Students change the battery of a small walking robot between classes, by hand and without tools. This piece closes the battery's opening in the underside. Ten a year. Plan positions in mm from the body's centre; the underside is at z −24.
- Opening: 106.6 × 35.6, centred, joined by a well from (−71,2) to (−31,52) and a recess from (−53.3,−31) to (−31,0). Its corners are rounded, 0.8 in radius at the pack and 6 in the well and the recess.
- Posts, 6.4 across, stand in or beside the well at (−69,26), (−69,51), (−30,26) and (−30,51), down to the underside.
- M3 threads: (±59,−5).
- The pack, 175 g, lies on this piece with its bottom at z −22.4, pressed down by soft foam.
- A slot for a screwdriver, 5.5 wide and 18.2 long in y, centred at (−22.5,39.5), must be covered too.
- The robot sits on rubber feet 6 high, so nothing may reach the floor at z −30.

Only 6 mm lies between the underside and the floor, and the screw heads need part of it. The hatch's plate is therefore 2 mm thick, and low thumb screws with 2.5 mm heads end 1.5 mm above the floor. They turn by hand and hold the plate at both ends of the pack.

Above the plate a spigot of 1.6 mm enters the opening with 0.3 mm to spare. It locates the hatch, and the pack lies on it at the height asked. It is cut away round the four posts.

The plate laps the opening by 2 mm all round and has a flap that covers the screwdriver's slot by the same margin. The screw holes are 3.5 mm, in round lugs.

The load is small, so printed PETG is ample. It lies on its outer face, spigot up, and needs no supports.

The part in FreeCAD (millimetres):

```python
"""Battery hatch. Two thumb screws hold it. Behind it are the terminal's screws, and the pack, its two plugs, the fuse and the memory card, which all come out downward"""

import FreeCAD as App
import Part
from FreeCAD import Vector

M3_CLEAR = 3.5
THUMB_HEAD = 12
FIT = 0.3
CHASSIS_UNDER = -24
POST_D = 6.4
BATTERY = (105, 34, 22)
BAY_PLAY = 0.8
BAY_FLOOR = -22.4
WELL_X, WELL_Y, FINGER_Y, WELL_R = (-71, -31), (2, 52), -31, 6  # the bay widens to a well for the pack's leads and plugs, and to a finger's room opposite
HATCH_X = 59
HATCH_Y = -5
HATCH_T = 2
HATCH_LAP = 2
FUSE_POLES = (6.35, 8, 7)
FUSE_AT = (-43, 38.5)
FUSE_HOLES = [(x, s * 12.5) for x in (-26, 13) for s in (1, -1)]
FUSE_TERMINAL = (20.5, -1)
DRIVER_SLOT = 5.5  # in the floor, under the terminal's three screws
SIDES = (1, -1)


def moved(points, *origins):
    return [(x + dx, y + dy) for dx, dy in origins for x, y in points]


BAY = (BATTERY[0] + 2 * BAY_PLAY, BATTERY[1] + 2 * BAY_PLAY)
HATCH_SCREWS = [(s * HATCH_X, HATCH_Y) for s in SIDES]
FUSE_POSTS = moved(FUSE_HOLES, FUSE_AT)
DRIVER_AT = (FUSE_AT[0] + FUSE_TERMINAL[0], FUSE_AT[1] - FUSE_TERMINAL[1])


def rounded_slab(x, y, length, width, radius, z, height):
    """A slab centred on x, y, with its upright edges rounded."""
    slab = Part.makeBox(length, width, height, Vector(x - length / 2, y - width / 2, z))
    return slab.makeFillet(radius, [e for e in slab.Edges if e.BoundBox.ZLength > height / 2])


def bay_outline(grow, z, height):
    """The pack's bay, with the well toward +y and the finger's room toward -y."""
    bay = rounded_slab(0, 0, BAY[0] + 2 * grow, BAY[1] + 2 * grow, BAY_PLAY + grow, z, height)
    rooms = []
    for (x0, x1), (y0, y1) in ((WELL_X, WELL_Y), ((-BAY[0] / 2, WELL_X[1]), (FINGER_Y, 0))):
        rooms.append(rounded_slab((x0 + x1) / 2, (y0 + y1) / 2,
                                  x1 - x0 + 2 * grow, y1 - y0 + 2 * grow, WELL_R + grow, z, height))
    return bay.multiFuse(rooms).removeSplitter()


under, flap = CHASSIS_UNDER - HATCH_T, DRIVER_SLOT / 2 + HATCH_LAP
plate = bay_outline(HATCH_LAP, under, HATCH_T)
lugs = [rounded_slab(WELL_X[1], DRIVER_AT[1], 2 * (DRIVER_AT[0] + flap - WELL_X[1]),
                     2 * (FUSE_POLES[0] + flap), flap, under, HATCH_T)]
for x, y in HATCH_SCREWS:
    lugs.append(Part.makeCylinder(THUMB_HEAD / 2 + 1.5, HATCH_T, Vector(x, y, under)))
plate = plate.multiFuse(lugs).removeSplitter()
for x, y in HATCH_SCREWS:
    plate = plate.cut(Part.makeCylinder(M3_CLEAR / 2, HATCH_T + 2, Vector(x, y, under - 1)))

# a spigot in the opening, on which the pack lies
spigot_h = BAY_FLOOR - CHASSIS_UNDER
spigot = bay_outline(-FIT, CHASSIS_UNDER, spigot_h)
for x, y in FUSE_POSTS:
    spigot = spigot.cut(Part.makeCylinder(POST_D / 2 + FIT, spigot_h + 2, Vector(x, y, CHASSIS_UNDER - 1)))

result = plate.fuse(spigot).removeSplitter()
Part.show(result)
```
